- This piece carries the micro servo that sweeps a small robot car's water nozzle.
- Datum: lower back edge, mid-width; x forward.
- Mast below: 30 mm wide, x 0 to 5, with a tenon 20 wide, 5 thick and 3.3 high standing up from it.
- Servo: output axis vertical at x 29.5. Body 22.8 x 12.2 mm, x 23.4 to 46.2, hanging down; ears 32.3 mm long, x 18.6 to 51, resting on top. Hot-melt glue holds it, without screws.
- The servo's lead leaves its rear face below the ears: three cores, 3.3 mm wide together. Its plug, 14 x 7.8 x 2.6 mm, is already fitted and must pass first.
- Loads: 22 g of servo, nozzle and hose, three times over; 0.18 N m peak about the axis.
- Splashes from the nozzle; indoor use.
- 200 a year.

A servo that hangs by its ears needs a window, and its fitted plug decides the rest. The window is 23.3 x 12.7 mm, 0.5 over the body, so the plug drops through easily. The lead then has no room behind the body. A notch 5 mm wide and 3.5 deep in the rear wall takes it, and the rear ear still covers the notch by 1 mm.

I rout the shelf from 5 mm foamed PVC, 53 x 30 mm. That gives the front ear 4.5 mm to sit on and leaves 8.6 mm of sheet on each side of the window.

Underneath, a notch 3.5 mm deep locates the mast's tenon and runs out at the back. The shelf bears on the mast's shoulders beside it, about 9.5 x 5 mm in all. With 5 g for the shelf, its paint and glue, a jolt puts 0.8 N some 36 mm out: 29 N mm / 40 mm³ = 0.7 MPa in the glue. Round reliefs let square corners seat.

The part in build123d (millimetres):

```python
"""Shelf."""

from build123d import *

SHEET = 5  # foamed PVC
NEST_R = 1.1
TENON_W = 20  # the mast's tenon locates the shelf while the glue sets
JOINT_PLAY = 0.5  # of the tenon's width in its notch
SEAT_PLAY = 0.2  # where a part is pushed home against one wall
RELIEF_D = 2.2  # frees the inside corners of tenons and mortises
STRIP = 30
MAST_X = 103  # the mast's back, in the car's frame like SWEEP_X; the shelf's own x starts here
SHELF_L = 53
SHELF_NOTCH = 3.5  # takes the mast's top tenon
SWEEP_X = 132.5
SERVO_L = 22.8
SERVO_W = 12.2
SERVO_AXIS = 6.1
SERVO_MID = SERVO_L / 2 - SERVO_AXIS
SERVO_WINDOW = (SERVO_L + 0.5, SERVO_W + 0.5)  # for an MG90S micro servo
SERVO_WINDOW_X = SWEEP_X + SERVO_MID - MAST_X
SERVO_NOTCH = (7, 5)  # astride the window's rear wall and under the ear; the servo's lead passes here as it is put in
SERVO_NOTCH_X = SERVO_WINDOW_X - SERVO_WINDOW[0] / 2


def opening(length, width):
    """A window for a square-cornered part, with a relief at each corner of its ends."""
    with BuildSketch() as window:
        Rectangle(length, width)
        with GridLocations(length, width - RELIEF_D, 2, 2):
            Circle(RELIEF_D / 2)
    return window.sketch


def mortise(width=SHEET + JOINT_PLAY):
    return opening(TENON_W + JOINT_PLAY, width).rotate(Axis.Z, 90)


with BuildPart() as shelf:
    Box(SHELF_L, STRIP, SHEET, align=(Align.MIN, Align.CENTER, Align.MIN))
    extrude(Pos(SERVO_WINDOW_X, 0) * opening(*SERVO_WINDOW), SHEET, mode=Mode.SUBTRACT)
    with BuildSketch():
        with Locations((SERVO_NOTCH_X, 0)):
            RectangleRounded(*SERVO_NOTCH, NEST_R)
    extrude(amount=SHEET, mode=Mode.SUBTRACT)
    extrude(Pos(SEAT_PLAY / 2, 0) * mortise(2 * SHEET), SHELF_NOTCH, mode=Mode.SUBTRACT)  # runs out at the back

result = shelf.part
```
